The last gear in the drive of a robot's brush roller has to turn the roller's steel axle and keep it in place endways.

- It meshes with a PA6 idler: module 0.6, 36 teeth, 20 degrees, profile shift -0.2, 4.5 mm wide. The centres are 19.2 mm apart.
- The idler turns at 933 rpm and the axle must turn at 1,200 rpm.
- Heights are from the inner face of the first bush. The second bush begins at 10.7 mm, and the idler lies between 6 and 10.5 mm.
- The axle is 3.97 mm in diameter, and knurled from 4.5 to 10 mm.
- Torque is 0.045 N m in steady running and 0.25 N m when the roller jams.
- It runs in a closed case with little grease.
- 60,000 are needed each year.

Speed and centre distance leave one tooth count: 36 x 933 / 1,200 = 28. The profile shift is +0.2, which balances the idler's. Acetal runs well against PA6 with little grease, and moulding gives the teeth without cutting.

At a jam the teeth carry 0.25 / 0.0084 = 30 N. Over 4.5 mm of width that is about 30 MPa at the root, roughly half of acetal's strength; steady running gives a fifth of it.

The gear is cored from both sides to a 1.6 mm web, so that rim and hub cool evenly and the teeth stay round. A sleeve extends the hub to 10.3 mm. It fills the space between the bushes with 0.4 mm of play, and so locates the axle without rings or washers.

The bore is 3.92 mm where it grips the knurl. Below that it opens to 4.28 mm, so the knurl does not scrape it on the way in.

The model, in build123d:

```python
"""Roller gear. The inner face of the first bush, from which the brief counts heights, lies at z = 2."""

import math
from build123d import *

WALL = 2
DRAFT = 0.6
SIDES = (1, -1)  # left, right
CUT = Mode.SUBTRACT
RIM_BLEND = 1.5
ROLLER_TRAIN = [(0.6, 12, 40, 0.3), (0.6, 14, 36, 0.2), (0.6, 36, 28, -0.2)]  # 6.67 to 1, with an idler
GEAR_HIGH = 12.5
AXLE_D = 4
AXLE_KNURL = (6.5, 12)


def peg(x, y, z0, z1, d, draft=DRAFT):
    """Round, d across at z0, and narrowing toward z1 by the draft."""
    h, plane = abs(z1 - z0), Plane((x, y, z0), x_dir=(1, 0, 0), z_dir=(0, 0, math.copysign(1, z1 - z0)))
    return Solid.make_cone(d / 2, d / 2 - h * math.tan(math.radians(draft)), h, plane) if draft else Solid.make_cylinder(d / 2, h, plane)


def turned(profile, blended=()):
    """A profile of (r, z) revolved about z, with some of its corners blended."""
    with BuildPart() as body:
        with BuildSketch(Plane.YZ) as section:
            Polygon(*profile, align=None)
            for corner in blended:
                fillet(section.vertices().sort_by_distance(corner)[0], RIM_BLEND)
        revolve(axis=Axis.Z)
    return body.part.solid()


def teeth(module, count, shift, z0, z1, tooth_at):
    """Involute teeth of 20 degrees, with 0.16 module of backlash in each pair."""
    angle, pitch = math.radians(20), module * count / 2
    base, tip, root = pitch * math.cos(angle), pitch + module * (1 + shift), pitch - module * (1.25 - shift)
    involute = lambda a: math.tan(a) - a
    half = lambda r: (math.pi / 2 + 2 * shift * math.tan(angle) - 0.08) / count + involute(angle) - involute(math.acos(min(base / r, 1)))
    start, edges = max(base, root), []
    for k in range(count):
        middle = math.radians(tooth_at) + 2 * math.pi * k / count
        at = lambda r, side, on=0: (r * math.cos(middle + on + side * half(r)), r * math.sin(middle + on + side * half(r)), z0)
        flank = (start, (start + tip) / 2, tip)
        edges += [Edge.make_three_point_arc(*(at(r, -1) for r in flank)), Edge.make_line(at(tip, -1), at(tip, 1)), Edge.make_three_point_arc(*(at(r, 1) for r in flank[::-1])),
                  Edge.make_line(at(root, 1), at(root, -1, 2 * math.pi / count))]
        if root < base:
            edges += [Edge.make_line(at(root, s), at(base, s)) for s in SIDES]
    return Solid.extrude(Face(Wire(edges)), (0, 0, z1 - z0))


def wheel_teeth(stage, z0, z1, hub_below, hub_above):
    """A wheel with a gap toward its pinion, cored on both sides to a web of 1.6."""
    module, _, count, shift = stage
    rim, middle = module * (count / 2 - 1.25 - shift) - 1.4, (z0 + z1) / 2
    with BuildPart() as wheel:
        add(teeth(module, count, -shift, z0, z1, 180 + 180 / count))
        add([turned([(hub, middle + s * 0.8), (rim, middle + s * 0.8), (rim + 0.1, z), (hub - 0.05, z)]) for s, z, hub in ((-1, z0, hub_below), (1, z1, hub_above))], mode=CUT)
    return wheel.part


def bore(d, z0, z1):
    return turned([(0, z0), (d / 2 + 0.2, z0), (d / 2, z0 + 0.2), (d / 2, z1 - 0.2), (d / 2 + 0.2, z1), (0, z1)])


stage = ROLLER_TRAIN[-1]

with BuildPart() as gear:
    add(wheel_teeth(stage, GEAR_HIGH - 4.5, GEAR_HIGH, 3.8, 3.8))
    add(peg(0, 0, GEAR_HIGH - 4.5, WALL + 0.2, 6))
    add([bore(AXLE_D - 0.08, WALL + 0.2, GEAR_HIGH), peg(0, 0, WALL + 0.2, AXLE_KNURL[0], AXLE_D + 0.28)], mode=CUT)

result = gear.part
```
